This is the last gear of a toy's track drive: it turns the track's hub wheel while another shaft passes freely through its middle. All positions are y, measured outward along the axle.

- Driven by an acetal pinion, 12 teeth, module 1, 20 degrees, at 26.15 mm centres, y 47.6–53.7. Ratio 10:3.
- Runs in housing seats of 14.25 mm (in a wall at y 46.2–47.8) and 22.25 mm (from y 54.15 outward to about 57).
- The hub wheel plugs in from outside with a 16 mm hexagon that ends at y 50.6. On that end it has a gate scar, 7.9 mm from the axis toward one corner; the hexagon may go in any of six ways.
- A bush on the inner shaft runs inside it: 10 mm diameter at y 45.6–49.2, then a 13.7 mm flange to y 50.1.

Torque peaks at 0.7 N m, at about 80 rpm, greased. We need 40,000 a year.

The ratio gives 40 teeth, so the peak tooth force is 0.7 / 0.020 = 35 N. Over a 5.5 mm face that is roughly 16 MPa at the root, well within plain PA6, which also runs well against the acetal pinion. Moulding makes teeth, journals and socket in one piece.

The wheel is dished to a 1.6 mm web with a rim of similar thickness, so it cools evenly and stays round. On its outer side stands the 22 mm journal, which doubles as the wall of the hexagon socket; about 1.6 mm remains at the hexagon's corners. The socket's floor is at y 50.2, leaving the hub wheel's end 0.4 mm to swell into. A chamfer leads the hexagon in.

On the inner side a 14 mm journal reaches y 45.6. Its 10.25 mm bore runs on the bush, and a wider recess behind the socket takes the bush's flange.

The part in CadQuery (millimetres):

```python
"""Sleeve gear. The program's z is the brief's y, outward along the axle."""

from math import acos, cos, degrees, pi, radians, sin, sqrt, tan
import cadquery as cq

WALL = 1.6
RIB_DRAFT = 0.55
PLAY = 0.25
LEAD = 0.5  # lead-in chamfers
HUB_AF = 16
SLOW_M = 1


def polar(r, angle):
    return r * cos(radians(angle)), r * sin(radians(angle))


def backlash(m):
    return 0.08 * m + 0.02


def gear(m, teeth, z0, z1):
    """A 20 degree involute spur gear with a tooth on +x; the flanks are thinned for backlash."""
    pitch, pressure = m * teeth / 2, radians(20)
    base, root, tip = pitch * cos(pressure), pitch - 1.25 * m, pitch + m
    thick = m * pi / 2 - backlash(m)

    def involute(r):
        return tan(acos(base / r)) - acos(base / r) if r > base else 0

    def half(r):
        return degrees(thick / (2 * pitch) + involute(pitch) - involute(r))

    middle = (max(root, base) + tip) / 2 - 0.1 * m
    flank = [(r, half(r)) for r in (root, middle, tip)]
    profile = cq.Workplane("XY", origin=(0, 0, z0))
    for k in range(teeth):
        at = 360 * k / teeth
        a, b, c = [polar(r, at - h) for r, h in flank]
        f, e, d = [polar(r, at + h) for r, h in flank]
        profile = profile.lineTo(*a) if k else profile.moveTo(*a)
        profile = profile.threePointArc(b, c).lineTo(*d).threePointArc(e, f)
    return profile.close().extrude(z1 - z0)


def hexagon(af, z):
    """A hexagon with a flat toward +x."""
    corners = [polar(af / sqrt(3), 30 + 60 * k) for k in range(6)]
    return cq.Workplane("XY", origin=(0, 0, z)).polyline(corners).close()


def cylinder(d, z0, z1):
    return cq.Workplane("XY", origin=(0, 0, z0)).circle(d / 2).extrude(z1 - z0)


TRACK_TEETH = 40
TRACK_Y, TRACK_END, TRACK_SOCKET = (48.2, 53.7), 58, 50.2
TRACK_JOURNAL, TRACK_TAIL, BUSH_D, BUSH_Y = 22, 14, 10, (45.6, 49.2)
HUB_GATE = (0, 7.9)


def hub_socket(floor, mouth):
    """For a hub wheel's spigot; grooves toward its corners clear the gate scar."""
    depth = mouth + 1 - floor
    wide = HUB_AF + 0.06 + 2 * depth * tan(radians(RIB_DRAFT))
    socket = hexagon(wide, mouth + 1).extrude(-depth, taper=RIB_DRAFT)
    grooves = (
        cq.Workplane("XY", origin=(0, 0, floor - 0.4))
        .polarArray((HUB_GATE[1] + 4.5) / 2, 90, 360, 6)
        .slot2D(HUB_GATE[1] - 4.5 + 2 * 1.05, 2 * 1.05)
        .extrude(1.4)
    )
    lead_in = hexagon(HUB_AF + 0.06 + 2 * LEAD, mouth).extrude(-LEAD, taper=45)
    return socket, grooves, lead_in


low, high = TRACK_Y
recess = (
    cq.Workplane("XZ")
    .polyline([(0, low + WALL), (16.8, low + WALL), (17, high + 1), (0, high + 1)])
    .close()
    .revolve(360, (0, 0, 0), (0, 1, 0))
)
journal = (
    cq.Workplane("XY", origin=(0, 0, low))
    .circle(TRACK_JOURNAL / 2)
    .extrude(TRACK_END - low, taper=RIB_DRAFT)
)

part = (
    gear(SLOW_M, TRACK_TEETH, low, high)
    .cut(recess)
    .union(journal)
    .union(cylinder(TRACK_TAIL, BUSH_Y[0], low))
)
for tool in hub_socket(TRACK_SOCKET, TRACK_END):
    part = part.cut(tool)
part = part.cut(cylinder(BUSH_D + 4, BUSH_Y[1] - 0.05, TRACK_SOCKET + 1))
part = part.cut(cylinder(BUSH_D + PLAY, BUSH_Y[0] - 1, BUSH_Y[1]))

result = part
```
